Four of these keep the lifting top of a guided vehicle upright, so we need 800 a year. Heights are from the lower end of the lower bush, with the top down.

Each post runs in two linear ball bushes for a 20 mm shaft. They fill 0 to 42 mm and 104 to 146 mm. The top holds the post in a steel sleeve from 152 to 187 mm, bored 19.95 mm H7. The post must not stand above the sleeve.

The top rises 50 mm, and 3 mm more before it meets its stops. The post must stay in both bushes throughout. Below zero, 100 mm is free.

An off-centre load bends each post with 55 N m. Indoor use, lightly greased.

Ball bushes roll on the post itself, so it needs a hard, ground surface. That is sold by the metre: 20 mm shafting, hardened and ground to h6. We only face and chamfer it to length. At 55 N m the stress is 55,000/785 mm³ = 70 MPa.

The length follows from the raised position. From the sleeve's top at 187 mm to the bush's lower end, plus 50 mm of stroke, is 237 mm. I make the post 240 mm, so at full lift its end is 3 mm below the bush. The lower chamfer is 1.5 mm, which leads the post into the balls without damage and still leaves full diameter at the bush's end. At the stops, 3 mm further up, the end is level with the bush.

The sleeve grips by its fit: h6 in a 19.95 mm H7 bore is 0.016 to 0.050 mm tight. The upper end has a small 0.5 mm chamfer.

The model, in build123d:

```python
"""Guide post, upright. z = 0 is its own lower end, which lies 53 mm below the brief's zero with the top down."""

from build123d import *

GUIDE_D = 20
GUIDE_L = 240


def half_section(steps):
    """Half the section of a turned piece about z, from (diameter, z) or (diameter, z, chamfer)."""
    with BuildSketch(Plane.XZ) as section:
        points = [Vector(s[0] / 2, s[1]) for s in steps]
        outline = []
        for k, (p, s) in enumerate(zip(points, steps)):
            outline += [p + (q - p).normalized() * s[2] for q in (points[k - 1], points[(k + 1) % len(points)])] if len(s) > 2 else [p]
        Polygon(*outline, align=None)
    return section.sketch


with BuildPart() as post:
    revolve(half_section([(0, 0), (GUIDE_D, 0, 1.5), (GUIDE_D, GUIDE_L, 0.5), (0, GUIDE_L)]), Axis.Z)

result = post.part
```
